Design the upper outer drum of a two-drum wood camping stove. Heights are from its seat on the lower drum.

- The seat is a rounded rim with its crest 126 mm across. The lower drum's bore is 123.2 mm, and this drum must centre itself there when set down by hand.
- A ring with a 121.5 mm skirt, 8.5 mm tall, is welded inside, its top at 53 mm.
- A lid 120.6 mm across lies on that ring and must be kept from sliding off. Pot rests swing past, so nothing may rise above 55.9 mm.
- Air climbs inside and may not leak through the wall.
- Load: 50 N from the pot.
- For packing, it slides through the lower drum from the foot and must stop in a flare opening from 123.2 to 129.4 mm. The lid then lies on this drum's lower end and may not fall in.
- Yearly need: 30,000.

A plain, unpierced wall does most of this job: 0.4 mm stainless steel 304, 122.3 mm outside and 121.5 mm inside. That fits the ring's skirt and leaves 0.9 mm of play in the lower drum. The top edge stands at 55.7 mm, 2.7 mm above the ring, and so holds the lid sideways.

The seat is a bead 128 mm across with a flat underside, which sits squarely on the rim instead of wedging in it. Its upper side slopes, and in the pack the bead stops in the lower drum's flare.

Below the bead an 8 mm spigot reaches into the lower drum. Its last 2.5 mm turns in by 1.2 mm a side, so it finds the bore from about 3 mm off centre. This also narrows the end to 119.2 mm inside, too small for the 120.6 mm lid to drop through.

The sheet is sheared, rolled and butt welded, and a pair of rolls forms the bead and the lead. It is polished with the ring welded in.

The model, in FreeCAD:

```python
"""Shell, the upper drum; the base is the lower one. z = 0 is the spigot's lower end, and the seat is at z = 8."""

from math import cos, radians, tan
import FreeCAD as App
import Part
from FreeCAD import Vector

SHEET = 0.4
PLAY = 0.9  # on the diameter, of the shell in the base and of the lid in the shell
BASE_D = 124
SHELL_D, SHELL_H = BASE_D - 2 * SHEET - PLAY, 63.7
BEAD_D, BEAD_R, BEAD_SLOPE, BLEND_R = 128, 1, 55, 4
SPIGOT, SEAT_R, LEAD, LEAD_H = 8, 0.8, 1.2, 2.5  # its end is turned in, to find the base's mouth
BEAD_CORNER = BEAD_D / 2 - BEAD_R + BEAD_R / tan(radians(BEAD_SLOPE / 2))
SHELL_PROFILE = [
    (SHELL_D / 2, SHELL_H, 0),
    (SHELL_D / 2, SPIGOT + (BEAD_CORNER - SHELL_D / 2) * tan(radians(BEAD_SLOPE)), BLEND_R),
    (BEAD_CORNER, SPIGOT, BEAD_R),
    (SHELL_D / 2, SPIGOT, SEAT_R),
    (SHELL_D / 2, LEAD_H, BLEND_R),
    (SHELL_D / 2 - LEAD, 0, 0),
]


def rounded(corners, offset=0):
    """The points of a line through corners (x, z, fillet), moved to its right by offset:
    its start, the start, middle and end of each fillet, and its end."""

    def shifted(point, direction):
        return point + Vector(direction).normalize().cross(Vector(0, -1, 0)) * offset

    places = [Vector(x, 0, z) for x, z, _ in corners]
    directions = [(b - a).normalize() for a, b in zip(places, places[1:])]
    points = [shifted(places[0], directions[0])]
    for place, (_, _, radius), u, v in zip(places[1:-1], corners[1:-1], directions, directions[1:]):
        half = u.getAngle(v) / 2
        length = radius * tan(half)
        middle = place + (v - u).normalize() * (radius / cos(half) - radius)
        points += [shifted(place - u * length, u), shifted(middle, u + v), shifted(place + v * length, v)]
    return points + [shifted(places[-1], directions[-1])]


def line(start, end):
    return Part.LineSegment(start, end).toShape()


def draw(points):
    """Lines and fillet arcs through rounded points."""
    edges = []
    current = points[0]
    for i in range(1, len(points) - 1, 3):
        start, middle, end = points[i : i + 3]
        edges += [line(current, start), Part.Arc(start, middle, end).toShape()]
        current = end
    return edges + [line(current, points[-1])]


def section(profile, thickness):
    """The sheet on the right side of a profile."""
    outer = rounded(profile)
    inner = rounded(profile, thickness)[::-1]
    edges = draw(outer) + [line(outer[-1], inner[0])] + draw(inner) + [line(inner[-1], outer[0])]
    return Part.Face(Part.Wire(edges))


result = section(SHELL_PROFILE, SHEET).revolve(Vector(0, 0, 0), Vector(0, 0, 1), 360)
Part.show(result)
```
